A choke stands on top of our wall-hung drive, in the exhaust air: 860 m³/h at up to 58 °C. Design the shell that is lowered over it, top and two sides. Datum: centre x 0, back y 0 (front −y), feet z 0. Top limit z 1,191.

- Choke's base: side faces x ±218.5, M4 threads at y −48 and −108, z 980.
- The choke room's front and rear walls have tabs at z 1,189.5, with M5 threads at x ±178, y −17 and −221. A grille, 380 x 230 about y −119, goes on top with the same screws.
- Plastic front pane: 440 wide, y −369 to −372, z 928.5 to 1,183.5, M6 screws at x ±207.5, z 954 and 1,162. Cover its upper edge.
- Chassis below: outer faces x ±215, up to z 945 behind y −227 and in the front part up to z 922; leave no gap for a finger there. Keep its 22 mm lifting holes free, at y −116, z 925.

Dusty room, 40 °C. 2,000 drives a year.

The shell guides air and keeps hands out; the choke's weight rests elsewhere. It is one 1.5 mm steel sheet, laser-cut, bent and powder-coated, with the back left open and the front for the pane. Under the heads of the four M4 side screws the steel stays bare, so that they earth the shell through the choke's base.

The sides are 440 mm apart outside, so their inner faces meet the choke's base at x ±218.5. In front they reach down to z 918 and lap the chassis by 4 mm. Only their foremost 9 mm end higher, at z 940; the opening of 9 x 18 mm left there is too narrow for a 12 mm finger. A notch up to z 944 opens each lifting hole and ends 8 mm above its top. If it ended level with the top, at z 936, a hook that curves up out of the hole would bear on the shell's edge. The chassis, which goes up to z 945 there, still closes the notch from behind. The 6 mm hole above it is at z 960, which leaves 13 mm of steel between the two.

Flanges 26 mm wide turn in at the front and carry the pane on M6 press nuts. Above it the top turns down by 11 mm and covers the pane's edge by 3.5 mm.

The outlet is a cross of 330 x 220 and 370 x 180 mm. A plain rectangle of 370 x 220 would cut away the corners where the grille's screws sit. The cross leaves 0.080 m² open.

Each side also has a 5 mm slit at y −237 to −242 and a 6 mm hole.

CAD program (CadQuery, mm):

```python
"""Hood."""

import cadquery as cq


def both(*points):
    """Each point and its mirror image in the first coordinate."""
    return [(side * u, v) for u, v in points for side in (-1, 1)]


THIN = 1.5
CLEAR = {3: 3.4, 4: 4.5, 5: 5.5, 6: 6.6, 8: 9, 10: 11, 12: 13.5}
CLINCH = {3: (4.2, 0.9, 6.3, 1.5), 4: (5.4, 0.9, 7.9, 2), 5: (6.4, 0.9, 8.7, 2), 6: (8.7, 0.9, 11, 4), 8: (10.5, 1.4, 12.7, 5.5), 10: (14, 2.2, 17.5, 7), 12: (17, 3.05, 20.5, 8.5)}  # shank and its length, body and its height
CLINCH_HOLE = {d: sizes[0] for d, sizes in CLINCH.items()}
HALF = 215
FRONT = -372
HOOD_HALF, HOOD_TOP, HOOD_REAR_BOTTOM, HOOD_FRONT_BOTTOM = 220, 1191, 928, 918
HOOD_SLIT, HOOD_LIP, HOOD_FLANGE, HOOD_FLANGE_BOTTOM = (-242, -237), 11, 26, 940
PANE_T = 3
PANE_Y = FRONT + PANE_T
PANE_SCREWS = both((207.5, 954), (207.5, 1162))
HOOD_SCREWS = [(-48, 980), (-108, 980)]
HOOD_NOTCH, HOOD_NOTCH_TOP, HOOD_HOLE, HOOD_HOLE_D = (-144, -104), 944, (-107, 960), 6  # the notch leaves a hook 8 above the lifting hole
HOOD_OUTLET = ((330, 220), (370, 180))  # a cross, which leaves seats for the grille's screws
GRILLE_SCREWS = both((178, -17), (178, -221))
CHOKE_Y = -119


def block(x0, x1, y0, y1, z0, z1):
    """A box between two coordinates on each axis."""
    return cq.Workplane("XY", origin=(x0, y0, z0)).box(x1 - x0, y1 - y0, z1 - z0, centered=False)


under, web, lip = HOOD_TOP - THIN, HOOD_HALF - 2 * THIN - 0.5, HOOD_TOP - HOOD_LIP
bend = 2 * THIN  # outer radius of each bend

# Top and sides
outside = block(-HOOD_HALF, HOOD_HALF, PANE_Y + 4, 0, HOOD_FRONT_BOTTOM, HOOD_TOP).edges("|Y and >Z").fillet(bend)
inside = (
    block(-HOOD_HALF + THIN, HOOD_HALF - THIN, PANE_Y + 4, 0, HOOD_FRONT_BOTTOM, under)
    .edges("|Y and >Z")
    .fillet(THIN)
)

# Front lip
front_lip = (
    cq.Workplane("YZ")
    .moveTo(PANE_Y + 10, HOOD_TOP)
    .lineTo(FRONT - THIN + bend, HOOD_TOP)
    .tangentArcPoint((-bend, -bend))
    .lineTo(FRONT - THIN, lip)
    .lineTo(FRONT, lip)
    .lineTo(FRONT, HOOD_TOP - bend)
    .tangentArcPoint((THIN, THIN))
    .lineTo(PANE_Y + 10, under)
    .close()
    .extrude(web, both=True)
)
lip_plate = block(-HOOD_HALF, HOOD_HALF, FRONT - THIN, FRONT, lip, HOOD_TOP - 3.5)

# Flanges behind the pane
flange = (
    cq.Workplane("XY", origin=(0, 0, HOOD_FLANGE_BOTTOM))
    .moveTo(HOOD_HALF - HOOD_FLANGE, PANE_Y)
    .lineTo(HOOD_HALF - bend, PANE_Y)
    .tangentArcPoint((bend, bend))
    .lineTo(HOOD_HALF, PANE_Y + 10)
    .lineTo(HOOD_HALF - THIN, PANE_Y + 10)
    .lineTo(HOOD_HALF - THIN, PANE_Y + bend)
    .tangentArcPoint((-THIN, -THIN))
    .lineTo(HOOD_HALF - HOOD_FLANGE, PANE_Y + THIN)
    .close()
    .extrude(HOOD_TOP - 5 - HOOD_FLANGE_BOTTOM)
)

hood = outside.cut(inside).union(front_lip).union(lip_plate).union(flange).union(flange.mirror("YZ"))

# Cuts in the sides
for x in (-HOOD_HALF, HALF):
    hood = hood.cut(block(x, x + HOOD_HALF - HALF, *HOOD_SLIT, HOOD_FRONT_BOTTOM, HOOD_TOP))
hood = hood.cut(block(-HOOD_HALF, HOOD_HALF, HOOD_SLIT[1], 0, HOOD_FRONT_BOTTOM, HOOD_REAR_BOTTOM))
hood = hood.cut(block(-HOOD_HALF, HOOD_HALF, PANE_Y, PANE_Y + 9, HOOD_FRONT_BOTTOM, HOOD_FLANGE_BOTTOM))
notch = block(-HOOD_HALF, HOOD_HALF, *HOOD_NOTCH, HOOD_FRONT_BOTTOM, HOOD_NOTCH_TOP).edges("|X").fillet(7)
hood = hood.cut(notch)  # at the lifting eye
hood = hood.cut(cq.Workplane("YZ").pushPoints([HOOD_HOLE]).circle(HOOD_HOLE_D / 2).extrude(HOOD_HALF, both=True))
hood = hood.cut(cq.Workplane("YZ").pushPoints(HOOD_SCREWS).circle(CLEAR[4] / 2).extrude(HOOD_HALF, both=True))

# Holes for the pane's screws
hood = hood.cut(
    cq.Workplane("XZ", origin=(0, PANE_Y, 0)).pushPoints(PANE_SCREWS).circle(CLINCH_HOLE[6] / 2).extrude(-THIN)
)

# Outlet and grille
for arm in HOOD_OUTLET:
    hood = hood.cut(cq.Workplane("XY", origin=(0, CHOKE_Y, under)).rect(*arm).extrude(THIN))
hood = hood.cut(
    cq.Workplane("XY", origin=(0, 0, under)).pushPoints(GRILLE_SCREWS).circle(CLEAR[5] / 2).extrude(THIN)
)

result = hood
```
